This beam carries a folding drone arm on the frame, and 800 are needed a year. Distances run inboard from the hinge face, along the arm's axis. A hinge spigot of 43.9 mm diameter enters from 36 to 78 mm, held by M4 screws at 56 and 70 mm, above and below. Frame plates 48 mm apart start at 134 mm; their M4 screws stand at 146 and 245 mm, 18 mm either side of the axis, with 4 mm locating pins at 180 mm (the side away from folding) and 233 mm (folding side). Side sheets bolt on with M4 screws 18 mm above and below the axis, at 216 mm on the folding side and 156 mm on the other. An M4 aerial stud enters from below at 92 mm, 18 mm to the side away from folding, and an M4 screw closes the matching hole above. The left and right arms take the same beam, one turned over. Motor leads lie inside in loose turns about 32 mm across. The rotor lifts 210 N, 420 mm outboard of the hinge face.

The plates, side sheets and aerial need thread near the corners, and the leads need the middle, which suits a hollow extrusion. The root is a 48 mm square in 6061-T6, sawn 219 mm long and anodised.

Its four corners are solid bosses that give these M4 screws 10 mm of thread. Between bosses the wall thins to 1.6 mm. A 10 mm wide land in the middle of each side is left thicker, and the lands and the bosses' inner corners centre the hinge spigot. The hollow comes out of the die at 43.4 mm and is bored to 44 mm for the first 44 mm, so only the seat needs an accurate diameter.

Bending is greatest near the first plate screws: 210 × (420 + 146) = 119 N m. With four screw holes in that section, its modulus is about 6,000 mm³, which gives 20 MPa. All holes are drilled in one jig, so that pins and screws line up with both plates.

The part in CadQuery (millimetres):

```python
"""Front root."""

import cadquery as cq

FRAME_H = 48
CLEAR = {3: 3.4, 4: 4.5, 5: 5.5, 6: 6.6}  # clearance holes

ROOT_FROM, ROOT_TO = 36, {"front": 255, "rear": 165}  # back from the hinge face
ROOT_BORE, ROOT_R, ROOT_SCREW_Y = 44, 3, 18
ROOT_HOLLOW, ROOT_SEAT = 43.4, 44  # as extruded, and how deep it is bored for the hinge spigot
ROOT_WALL, ROOT_BOSS, ROOT_LAND = 1.6, 10, 10  # thin between its corner bosses and the lands that centre the hinge spigot
ROOT_SCREWS = {"front": (146, 245), "rear": (90, 155)}
ROOT_PINS = {"front": [(180, -ROOT_SCREW_Y), (233, ROOT_SCREW_Y)], "rear": [(143, -ROOT_SCREW_Y), (102, ROOT_SCREW_Y)]}  # they locate it and carry the plates' shear
ROOT_PIN_D = 4
TIE_BACK, WEB_BACK = {"front": 216, "rear": 66}, {"front": 156, "rear": 100}  # screws in the root's sides, on the folding side and on the other
FORK_SCREWS, AERIAL_BACK = (56, 70), 92


def root_holes(end):
    """Drawn from the hinge face, on the arm's axis: x points outboard, so the root lies at negative x, and y points to the folding side."""
    holes = cq.Workplane("XY")
    corners = [(-back, y) for back in ROOT_SCREWS[end] for y in (ROOT_SCREW_Y, -ROOT_SCREW_Y)]
    if end == "front":
        corners.append((-AERIAL_BACK, -ROOT_SCREW_Y))
    pins = [(-back, y) for back, y in ROOT_PINS[end]]
    forks = [(-back, 0) for back in FORK_SCREWS]
    for way in (1, -1):
        plane = cq.Plane.named("XY", origin=(0, 0, way * FRAME_H / 2))
        holes.add(cq.Workplane(plane).pushPoints(corners).circle(4 / 2).extrude(-way * ROOT_BOSS))
        holes.add(cq.Workplane(plane).pushPoints(pins).circle(ROOT_PIN_D / 2).extrude(-way * ROOT_BOSS))
        holes.add(cq.Workplane(plane).pushPoints(forks).circle(CLEAR[4] / 2).extrude(-way * 3))
    for back, side in ((TIE_BACK, 1), (WEB_BACK, -1)):
        holes.add(
            cq.Workplane("XZ", origin=(0, side * FRAME_H / 2, 0))
            .pushPoints([(-back[end], ROOT_SCREW_Y), (-back[end], -ROOT_SCREW_Y)])
            .circle(4 / 2)
            .extrude(side * ROOT_BOSS)
        )
    return holes


end = "front"

reach, land = FRAME_H / 2 - ROOT_BOSS, ROOT_LAND / 2
length = ROOT_TO[end] - ROOT_FROM
hinge_face = cq.Plane.named("YZ", origin=(-ROOT_FROM, 0, 0))

part = cq.Workplane(hinge_face).rect(FRAME_H, FRAME_H).extrude(-length).edges("|X").fillet(ROOT_R)
part = part.cut(cq.Workplane(hinge_face).circle(ROOT_HOLLOW / 2).extrude(-length))

channel = (
    cq.Workplane(hinge_face)
    .center((reach + land) / 2, 0)
    .rect(reach - land, FRAME_H - 2 * ROOT_WALL)
    .extrude(-length)
    .edges("|X")
    .fillet(1)
)
for angle in (0, 90, 180, 270):
    part = part.cut(channel.rotate((0, 0, 0), (1, 0, 0), angle))

part = part.cut(cq.Workplane(hinge_face).circle(ROOT_BORE / 2).extrude(-ROOT_SEAT))

for tool in root_holes(end).solids().vals():
    part = part.cut(cq.Workplane(obj=tool))

result = part
```
